- Job: close a mains housing from above and carry a deck with six hotplates. 300 are made a year.
- Datum, mm: x from the middle, y from the housing's front, z from the bench.
- Housing walls, outside: x ±380, y 26.8 and 171; tops at z 110.1. M4 nuts at x ±369, y 38 and 157, under a face at z 110.5.
- Deck: posts stand on z 112, with M3 studs at x 0 and ±354, y 54 and 154. They bring 420 N. Warming moves the outer studs 0.5 outward.
- Hotplate leads pass through grommets for 24 mm holes, at y 104, pitch 121.5.
- M4 earth stud at x 243, y 36.
- Rack uprights touch the rear wall up to z 100; above that they stand at y 177.
- Solvent may be spilt on top and must not run in.

A shallow pan of 1.5 mm DC01 steel, laser cut, bent and powder coated, sheds a spill over its edges. Its skirt is 9 mm deep and overlaps the housing's walls by 7 mm. It ends at z 103, so it clears the uprights' front flanges by 3 mm. The long skirts run across the corners and cover the ends of the short ones.

The play to the walls is 0.5 mm a side. The front and rear bends rest on the tops of the walls, which take most of the deck's load.

The six M3 studs are pressed into the cover from below, in round 3 mm holes, before the powder, which is masked off their threads. The play for the deck's growth is then in the deck, and its designer is asked for it: round 3.4 mm holes for the two middle studs, which fix the deck's position, slots 4.4 mm long and 3.4 mm wide for the four outer ones, and the wave washers and nuts on top. The slots give an M3 stud 0.7 mm each way for a growth of 0.5 mm. In round holes of 3.4 mm it would have only 0.2 mm, and the warm deck would push against the studs.

The only large openings are the six 24 mm holes, and grommets seal those.

The pressed studs fill their holes. Fixed in the deck, as the brief has them, they would need the slots in the cover. The posts are 5 mm across and would move 0.5 mm outward with the outer studs, so they would reach only 2.0 mm inward over a slot that reaches 2.2 mm, and leave 0.2 mm open above live parts.

The part in CadQuery (millimetres):

```python
"""Cover. Here z = 0 is its top face, 112 above the bench; x and y are as in the brief."""

import cadquery as cq
from math import radians, tan

PITCH, AXIS_Y = 121.5, 104
PLACES = [(i - 2.5) * PITCH for i in range(6)]
CASE_W = 760
CASE_D = 171
CASE_T = 1.5
KNEE_Z = 32
BROW_Z = 87
SLOPE = 26
BROW_Y = (BROW_Z - KNEE_Z) * tan(radians(SLOPE))
SKIRT_H = 9
COVER_PLAY = 0.5
CORNER_X = 369
COVER_SCREW_Y = (38, 157)
COVER_EARTH_AT = (243, 36)
DECK_POSTS = [(x, AXIS_Y + y) for x in (-354, 0, 354) for y in (-50, 50)]
GROMMET_HOLE = 24


def block(length, width, bottom, top, radius):
    """A block along X with its two long top edges rounded."""
    return (
        cq.Workplane("XY")
        .box(length, width, top - bottom, centered=(True, True, False))
        .translate((0, 0, bottom))
        .edges("|X and >Z")
        .fillet(radius)
    )


def channel(length, width, height, t):
    """A sheet along X with its top at z = 0 and both long edges folded down, bent with an inner radius of t."""
    return block(length, width, -height, 0, 2 * t).cut(
        block(length + 2, width - 2 * t, -height - 1, -t, t)
    )


def pan(length, width, height, t):
    """A sheet with its top at z = 0 and four edges folded down; the long edges cover the corners."""
    sides = channel(length - 4 * t, width, height, t)
    ends = channel(width - 4 * t, length, height, t).rotate((0, 0, 0), (0, 0, 1), 90)
    corners = (
        cq.Workplane("XY", origin=(0, 0, -height))
        .rarray(1, width - t, 1, 2)
        .box(length, t, height - 2 * t, centered=(True, True, False))
    )
    return sides.union(ends).union(corners)


lap = 2 * (CASE_T + COVER_PLAY)
result = (
    pan(CASE_W + lap, CASE_D - BROW_Y + lap, SKIRT_H, CASE_T)
    .translate((0, (BROW_Y + CASE_D) / 2, 0))
    .pushPoints([(s * CORNER_X, y) for s in (-1, 1) for y in COVER_SCREW_Y])
    .hole(5, CASE_T)
    .pushPoints(DECK_POSTS)
    .hole(3, CASE_T)  # filled by the M3 studs, pressed in from below
    .pushPoints([COVER_EARTH_AT])
    .hole(4, CASE_T)
    .pushPoints([(x, AXIS_Y) for x in PLACES])
    .hole(GROMMET_HOLE, CASE_T)
)
```
